- Presses one end of a leaf spring on a machined face. Two such leaves carry the spindle housing of a balancing machine, and their stiffness enters the force reading.
- Datum: middle of the leaf's clamped end.
- Face: 50 wide, at least 220 high. The leaf on it is 5.8 thick and 220 high; its free part, 70 long, must begin exactly at the face's edge.
- Four M12 socket screws, 35 long, at heights ±28 and ±84. The threads behind the leaf are about 20 deep.
- One of the two leaves has dowels at heights ±56, which end 0.8 below its outer surface.
- A yoke passes 3 above the leaf's upper edge.
- The leaf's far end moves by up to 0.34 mm, which puts a moment of about 307 N·m on the clamping, and a force of 8.8 kN square to the face.
- Four per machine, 240 a year.

The bar's edge decides where the leaf starts to bend. Stiffness goes with the cube of the free length, so 1 mm more than 70 would already cost 4%. The bar is therefore as wide as the face, 50, with square edges. Screw heads alone would press only in spots and leave that line vague.

The leaf's ends stay parallel, so its moment comes with a force of 2 × 307 / 0.07 = 8.8 kN. Where that pulls the leaf off the face, both try to lift the bar about its far edge, 25 from the screws and 50 from the force: (307 + 8800 × 0.05) / 0.025 = 30 kN, or 7.5 kN for each M12, which they hold easily. A thickness of 12 spreads their force between heads 56 apart and leaves 17 of each screw in the thread.

Bright flat C45 bar already has the width, thickness and flat faces, so it is only sawn to 220, drilled and blackened. At that length it ends level with the leaf and stays clear of the yoke. The holes are 13.5, which leaves 0.75 of play each way, so the bar is set flush with the face's edge before the screws are tightened. It needs none for the dowels, which end below the leaf's surface.

The part in CadQuery (millimetres):

```python
"""Clamp bar."""

import cadquery as cq

CLEAR = {3: 3.4, 4: 4.5, 5: 5.5, 6: 6.6, 8: 9, 10: 11, 12: 13.5}  # ISO 273 medium


def grid(us, vs):
    return [(u, v) for u in us for v in vs]


LEAF_H = 220
BAR_W, BAR_T = 50, 12
LEAF_ROWS = (-84, -28, 28, 84)

bar = (
    cq.Workplane("XY")
    .rect(BAR_W, LEAF_H)
    .pushPoints(grid([0], LEAF_ROWS))
    .circle(CLEAR[12] / 2)
    .extrude(BAR_T)
)

result = bar
```
